A robot's charging socket needs something to stand in at the edge of the base deck. Twenty a year, used by students every day.

The socket has an M8 × 0.75 thread 8 mm long, a 10 mm flange in front and a nut behind, 2 mm thick and 11.5 mm over its corners. It faces outward.

Measure from the deck's top face and the block's outer face. A bumper ring passes outside, its lower edge 21 mm up; the plug must go in under it, so leave 8 mm above the socket's axis. A switch panel's foot, 2 mm thick, ends 6 mm to one side of that axis. The deck has two M2 screws from below, 7 mm apart, evenly about the socket's axis, and 7.5 mm behind the outer face, which reach 5 mm above it.

Allow for 20 N when the plug is pushed in.

An L-shaped block puts the socket upright and the screws in a foot behind it. Its side view is routed from acetal sheet and cut 12 mm wide, just over the nut's corners. One side then butts against the switch panel's foot, which keeps the block from turning.

The socket's axis is 12.5 mm up, 8.5 mm below the ring. Its 8.2 mm hole goes through a 4 mm wall, so the 8 mm thread still takes the nut.

The foot points inward and is 10 mm long overall and 5 mm thick, enough for all of the screws' thread. Pushing the plug tips the block about the foot's inner end, 2.5 mm from the screws: 20 × 12.5 / 2.5 = 100 N, or 50 N on each M2 thread. The nut stands 1.7 mm above the foot, which leaves room for the 1.5 mm radius in that corner.

CAD program (CadQuery, mm):

```python
"""Socket block."""

import cadquery as cq

MILL_CORNER = 1.5  # inside corners of routed pieces
BLOCK_W = 12
BLOCK_H = 19
JACK_H = 12.5
JACK_HOLE = 8.2
BLOCK_T, BLOCK_FOOT, BLOCK_FOOT_T = 4, 10, 5  # its foot points inward
BLOCK_SCREWS = [(-7.5, -3.5), (-7.5, 3.5)]  # M2, from under the deck


block = (
    cq.Workplane("XZ")
    .polyline([
        (0, 0),
        (0, BLOCK_H),
        (-BLOCK_T, BLOCK_H),
        (-BLOCK_T, BLOCK_FOOT_T),
        (-BLOCK_FOOT, BLOCK_FOOT_T),
        (-BLOCK_FOOT, 0),
    ])
    .close()
    .extrude(BLOCK_W / 2, both=True)
    .edges(cq.selectors.NearestToPointSelector((-BLOCK_T, 0, BLOCK_FOOT_T)))
    .fillet(MILL_CORNER)
)

jack_hole = (
    cq.Workplane("YZ", origin=(0, 0, JACK_H))
    .circle(JACK_HOLE / 2)
    .extrude(-BLOCK_T)
)
screw_holes = (
    cq.Workplane("XY")
    .pushPoints(BLOCK_SCREWS)
    .circle(1)  # M2
    .extrude(BLOCK_FOOT_T)
)

result = block.cut(jack_hole).cut(screw_holes)
```
